A 1.9 kg indoor floor robot needs a front shield that gives way when it meets furniture at 0.24 m/s; 60,000 a year. In mm from the robot's centre on the floor (y rearward, z up), it hangs from a deck at z 72.7 through slots at (±27, −134.3) and (±135, −20), whose collars end at z 66.3 and let a 4.5 round move 3.5 back or 2.7 aside, and it always clears the shell's front wall (radius 145.5, with a notch at each spring, 13 wide and open from below up to z 37.8), a disc of radius 127 on the deck, the shell's sides from y 29 rearward and the chassis, top z 23. Springs 7 across push it forward at x ±44, y −141.5, z 34, with 1 to 1.5 N each; it slides down over switch levers at radius 149.6, z 33, and carries an infrared window at z 62.5, 82 × 8 with a 90 × 12 flange 1.1 thick.

The shield is a 2 mm ABS wall, injection moulded in one piece with its posts and seats. Its inner radius of 149.7 mm leaves 4.2 mm to the shell's wall, 0.7 more than the travel. Its ends stop at y 24.5, which leaves 1 mm to the shell's sides when it is fully back.

The top turns inward as a 2 mm lip to radius 131.5, so it still clears the disc by 1 mm. Four 4.5 mm posts reach z 66, just past the collars. They are cored 1.8 mm for 2.2 mm screws, whose washers keep the bumper from lifting off.

The lower inside edge flares by 0.8 mm over 3 mm of height and rides over the levers. Pegs of 4.4 mm centre the springs. The spring seats are trimmed to the middle of the wall, 1 mm inside the bumper's outer face; with a plain flat back at y −144.1, the edge of each would break through that face at x ±47.5 and stand about 0.15 mm proud. The window's rebate is 1.1 mm deep and 0.5 mm larger all round, which leaves room for the remains of the window's gate.

The part in build123d (millimetres):

```python
"""Bumper."""

import math
from build123d import *

DEEP_DRAFT = 0.6
VESTIGE = 0.5  # the room that an edge gate's remains need
SHUT_OFF = 3  # the lean of edges along which a mould's halves shut on each other
PILOT = {2: 1.6, 2.2: 1.8, 2.6: 2.1}  # holes for thread-forming screws
RIM = 20
SEAM = 22.5
HEIGHT = 75
SHELL_WALL = 2
DECK_TOP = 72.7
BUMPER_R = 151.7
BUMPER_END = 24.5
BUMPER_Z = 24
STRIP_Z = (25, 33)
BUMPER_LIP_R = 131.5
POST_D = 4.5
POST_END = 66
BUMPER_POSTS = [(27, -134.3), (-27, -134.3), (135, -20), (-135, -20)]
BUMPER_SPRING_X, BUMPER_SPRING_Z, BUMPER_SPRING_Y, BUMPER_SPRING_D = 44, 34, (-141.5, -123.7), 7
WINDOW, WINDOW_Z, WINDOW_T = (90, 12), 62.5, 1.1


def tan(angle):
    return math.tan(math.radians(angle))


def disc(x, y, d):
    return [(x, y, d / 2)]


def rect(x0, x1, y0, y1, r=0):
    return [(x0, y0, r), (x1, y0, r), (x1, y1, r), (x0, y1, r)]


def centred(x, y, w, h, r=0):
    return rect(x - w / 2, x + w / 2, y - h / 2, y + h / 2, r)


def flipped(plan):
    return [(-x, *rest) for x, *rest in reversed(plan)]


def pair(*plans):
    """Each plan and its twin on the other side."""
    return [p for plan in plans for p in (plan, flipped(plan))]


def beside(path, by, closed=False):
    """The path moved to its right by that much."""
    points, out = [Vector(c[0], c[1]) for c in path], []
    for k, corner in enumerate(path):
        before, after = points[k] - points[k - 1], points[(k + 1) % len(path)] - points[k]
        a = (before if closed or k else after).normalized()
        b = (after if closed or k < len(path) - 1 else before).normalized()
        spot = points[k] + Vector(a.Y + b.Y, -a.X - b.X) * (by / (1 + a.dot(b)))
        r = corner[2] if len(corner) > 2 else 0
        out.append((spot.X, spot.Y, max(r + by * math.copysign(1, a.cross(b).Z), 0.1) if r else 0))
    return out


def grown(plan, by):
    if len(plan) == 1:
        return [(plan[0][0], plan[0][1], plan[0][2] + by)]
    area = sum(a[0] * b[1] - a[1] * b[0] for a, b in zip(plan, [*plan[1:], plan[0]]))
    return beside(plan, by * math.copysign(1, area), closed=True)


def sketch(plan):
    if len(plan) == 1:
        return Face(Wire.make_circle(plan[0][2], Plane((plan[0][0], plan[0][1], 0))))
    points, corners, edges = [Vector(c[0], c[1]) for c in plan], [], []
    for k, corner in enumerate(plan):
        r, here = corner[2] if len(corner) > 2 else 0, points[k]
        a, b = (points[k - 1] - here).normalized(), (points[(k + 1) % len(plan)] - here).normalized()
        half = math.acos(max(-1, min(1, a.dot(b)))) / 2
        corners.append((here + a * (r / math.tan(half)), here + (a + b).normalized() * (r / math.sin(half) - r), here + b * (r / math.tan(half))) if r else (here,))
    for corner, following in zip(corners, [*corners[1:], corners[0]]):
        if len(corner) == 3:
            edges.append(Edge.make_three_point_arc(*corner))
        if (following[0] - corner[-1]).length > 1e-6:
            edges.append(Edge.make_line(corner[-1], following[0]))
    return Face(Wire(edges))


def level(on, z):
    return {"x": Plane.YZ.offset(z), "y": Plane.XZ.offset(-z), "z": Plane.XY.offset(z)}[on] if isinstance(on, str) else on.offset(z)


def draw(plans, z0, z1, draft=DEEP_DRAFT, grow=0, at=None, on="z", mode=Mode.ADD, blunt=0):
    """Extrudes plans from z0 to z1, narrowing by the draft on the way; they have their own size at z0, or at `at`. blunt: the radius round the end at z1."""
    plans = [plans] if isinstance(plans[0], tuple) else plans
    if not draft:
        way = level(on, z1).origin - level(on, z0).origin
        extrude([level(on, z0) * sketch(grown(plan, grow)) for plan in plans], way.length, dir=way.normalized(), mode=mode)
        return
    lean = tan(draft) * math.copysign(1, z1 - z0)
    ends = [[level(on, z) * sketch(grown(plan, grow - lean * (z - (z0 if at is None else at)))) for z in (z0, z1)] for plan in plans]
    if blunt:
        prisms = [loft(sections, ruled=True, mode=Mode.PRIVATE).solid() for sections in ends]
        add([prism.fillet(blunt, prism.faces().sort_by(Axis.Z, reverse=z1 < z0)[-1].edges()) for prism in prisms], mode=mode)
    elif len(ends) == 1:
        loft(ends[0], ruled=True, mode=mode)
    else:
        add([loft(sections, ruled=True, mode=Mode.PRIVATE) for sections in ends], mode=mode)


def cut(plans, z0, z1, draft=0, **how):
    draw(plans, z0, z1, draft, mode=Mode.SUBTRACT, **how)


def holes(spots, d, z0, z1, **how):
    cut([disc(x, y, d) for x, y, *_ in spots], z0, z1, **how)


def pilots(spots, screw, z0, z1):
    """Cored holes for a thread-forming screw that enters at z0."""
    holes(spots, PILOT[screw], z0, z1, draft=DEEP_DRAFT, at=z0 + math.copysign(2, z1 - z0))


def turn(profile, on=Plane.XY, mode=Mode.ADD):
    """Revolves a profile (radius, height) about the plane's z axis."""
    revolve(on.location * (Plane.XZ * sketch(profile)), Axis(on.origin, on.z_dir), mode=mode)


def leaning(r, z):
    """The radius at height z of a side wall that has radius r at the seam."""
    return r - tan(DEEP_DRAFT) * (z - SEAM)


def bumper_ring(r0, r1, z0, z1, mode=Mode.ADD):
    """A ring that leans with the bumper, between two distances from its outer face."""
    turn([(leaning(BUMPER_R + r0, z0), z0), (leaning(BUMPER_R + r1, z0), z0), (leaning(BUMPER_R + r1, z1), z1), (leaning(BUMPER_R + r0, z1), z1)], mode=mode)


def bumper_ends(short=0):
    """Cuts off all that lies behind the bumper's ends, which lean forward."""
    cut(rect(-170, 170, BUMPER_END - short, 170), BUMPER_Z - 1, HEIGHT + 1, -SHUT_OFF, at=STRIP_Z[0])


def window_form(gap, out):
    with BuildPart(mode=Mode.PRIVATE) as form:
        draw(centred(0, WINDOW_Z, *WINDOW, 4), -BUMPER_R - out - 1, -130, 0, gap, on="y")
        bumper_ring(-WINDOW_T, out, RIM, HEIGHT, Mode.INTERSECT)
    return form.part


WINDOW_HOLE = centred(0, WINDOW_Z, WINDOW[0] - 8, WINDOW[1] - 4, 2)
SPRING_PADS = pair(disc(BUMPER_SPRING_X, BUMPER_SPRING_Z, BUMPER_SPRING_D))

inner = BUMPER_R - SHELL_WALL
with BuildPart() as seats:  # of the springs; they end in the middle of the wall, so none shows outside
    draw(SPRING_PADS, BUMPER_SPRING_Y[0] - 2.6, BUMPER_SPRING_Y[0], 0, on="y")
    bumper_ring(-10, -SHELL_WALL / 2, BUMPER_Z, HEIGHT, Mode.INTERSECT)
with BuildPart() as bumper:
    lead_in = [(leaning(inner, BUMPER_Z + 3), BUMPER_Z + 3), (leaning(inner, BUMPER_Z) + 0.8, BUMPER_Z)]  # it rides over the switches' levers
    turn([*lead_in, (leaning(BUMPER_R, BUMPER_Z), BUMPER_Z), (leaning(BUMPER_R, HEIGHT), HEIGHT, 5), (BUMPER_LIP_R + 0.1, HEIGHT), (BUMPER_LIP_R, HEIGHT - 2), (leaning(inner, HEIGHT - 2), HEIGHT - 2, 3)])
    bumper_ends()
    # Posts, spring seats and the window's rebate
    draw([disc(x, y, POST_D) for x, y in BUMPER_POSTS], HEIGHT - 1.5, POST_END, at=DECK_TOP)
    pilots(BUMPER_POSTS, 2.2, POST_END, HEIGHT - 2)
    add(seats.part)
    draw(SPRING_PADS, BUMPER_SPRING_Y[0], BUMPER_SPRING_Y[0] + 1.8, 5, -1.3, on="y")
    add(window_form(VESTIGE, 1), mode=Mode.SUBTRACT)
    cut(WINDOW_HOLE, -160, -141, on="y")

result = bumper.part
```
